This is the body wall of a high-vacuum angle valve with a vertical axis. Heights are from the point where its inlet axis crosses that axis.

Below, a seat ring enters the body with a spigot of 199.8 mm diameter, and its shoulder lies at −92 mm. Above, a top ring has the same spigot and a shoulder at +84 mm. All neighbours are stainless steel. A 150 mm bore inlet neck joins from the left at height 0, and a 38 mm bore roughing port from the right at the same height. Both end on your outside and are shaped to fit it.

A 167 mm disc travels inside. The air cylinder on top pulls the two rings apart with up to 5.5 kN, at 0.7 MPa of air, when it shuts the disc. Outside is air, inside high vacuum. One a valve, 40 a year.

Between two round rings the natural body is a plain length of tube. I take 304, 206 mm outside and 200 mm inside, faced to 176 mm. At these sizes the spigots enter with 0.2 mm of play. But tube as sold can be 1 mm off in bore, and out of round, so a spigot of 199.8 mm won't enter every length. Each ring's spigot must be turned 0.2 mm under the mean bore measured on its own tube, which it then holds round for the weld. The disc keeps 16.5 mm all round for the gas.

A 3 mm wall is ample. Air pressure gives 0.1 × 103 / 3 = 3.4 MPa. The cylinder's 5.5 kN, carried by the two thirds of the ring left between the openings, adds about 4 MPa on average. The thickness is there for welding without much distortion.

Two round openings are cut on the mill, 150 mm and 38 mm, equal to the bores of their branches. The large one leaves 9 mm of wall above it and 17 mm below.

Tube avoids boring out a solid billet, and leaves only welds that can be leak-tested from outside. The part is passivated.

The model, in OpenSCAD:

```openscad
// Valve shell.

$fn = 192;

KF40_BORE = 38;
ISO_BORE = 150;
VALVE_D = 206;
VALVE_WALL = 3;
VALVE_HALF = 100;
SEAT_Z = -88;
TOP_RING_H = 16;
eps = 0.01;

shell_z0 = SEAT_Z - 4;
shell_h = VALVE_HALF - TOP_RING_H - shell_z0;

difference() {
    translate([0, 0, shell_z0])
        cylinder(d = VALVE_D, h = shell_h);
    translate([0, 0, shell_z0 - eps])
        cylinder(d = VALVE_D - 2 * VALVE_WALL, h = shell_h + 2 * eps);
    rotate([0, -90, 0])
        cylinder(d = ISO_BORE, h = VALVE_D);
    rotate([0, 90, 0])
        cylinder(d = KF40_BORE, h = VALVE_D);
}
```
